Cables cross between the two hulls of a survey boat inside a rubber hose. At each end the hose needs a watertight connection through the hull's side. Please design that connection.

Zero is the hull's outer face. The skin there is flat, 2.4 mm thick, with a 32.5 mm hole. From inside, an M32 x 1.5 locknut, 7 mm high, pulls the connection tight. Outside, a flat rubber ring, 46 mm across and 2 mm thick, is to be squeezed to 1.7 mm.

The hose is 32 mm inside and 38 mm outside, held by a 9 mm wide worm clip. A cable plug 18 mm across must pass through the finished joint.

The port is 136 mm above the waterline: spray, sun and the odd dunking, with no pressure to speak of. The hose may be tugged by hand. Four are needed a year.

Everything about this joint is round, and four a year is bar work, so I turn it from acetal, which doesn't corrode and cuts a clean thread. It has to be a black, UV-stabilised grade, because natural acetal chalks and cracks in the sun.

The bore is 22 mm and lets the 18 mm plug through with 2 mm all round. At the thread's root the wall is still 3.8 mm.

A flange 46 mm across and 6 mm thick covers the rubber ring fully. Behind it the M32 thread reaches 16 mm. Squeezed ring, skin and nut take 1.7 + 2.4 + 7 = 11.1 mm, so the nut has its full height with 4.9 mm to spare. A relief next to the flange lets the threading tool run out.

On the hose side the seat is 32.4 mm, a light stretch for the 32 mm hose. It ends in a 34 mm bead with a tapered nose for pushing on. Between flange and bead there are 19 mm, enough for the clip, and the bead keeps a tugged hose from sliding off.

The model, in CadQuery:

```python
"""Hose spigot. The flange's seat is z = 0, and the hull's outer face, the brief's zero, lies at z = -1.7; the thread goes through the hull towards -z."""

import cadquery as cq

BARB_D = 32.4
SPIGOT_BORE = 22
SPIGOT_THREAD = 32
SPIGOT_TAIL = 16
SPIGOT_RELIEF = 3.15
THREAD_DEEP = 1.2
BEAD_D = 34
BEAD_L = 7
FLANGE_D = 46
FLANGE_T = 6
BARB_L = 26

thread, root, barb, end = SPIGOT_THREAD / 2, SPIGOT_THREAD / 2 - THREAD_DEEP, BARB_D / 2, FLANGE_T + BARB_L
spigot = (
    cq.Workplane("XZ")
    .polyline([
        (SPIGOT_BORE / 2, -SPIGOT_TAIL),
        (root, -SPIGOT_TAIL),
        (thread, THREAD_DEEP - SPIGOT_TAIL),
        (thread, -SPIGOT_RELIEF),
        (root, -SPIGOT_RELIEF),
        (root, 0),
        (FLANGE_D / 2, 0),
        (FLANGE_D / 2, FLANGE_T - 0.5),
        (FLANGE_D / 2 - 0.5, FLANGE_T),
        (barb, FLANGE_T),
        (barb, end - BEAD_L),
        (BEAD_D / 2, end - BEAD_L),
        (BEAD_D / 2, end - 4),
        (barb - 1.2, end),
        (SPIGOT_BORE / 2, end),
    ])
    .close()
    .revolve(360, (0, 0, 0), (0, 1, 0))
)

result = spigot
```
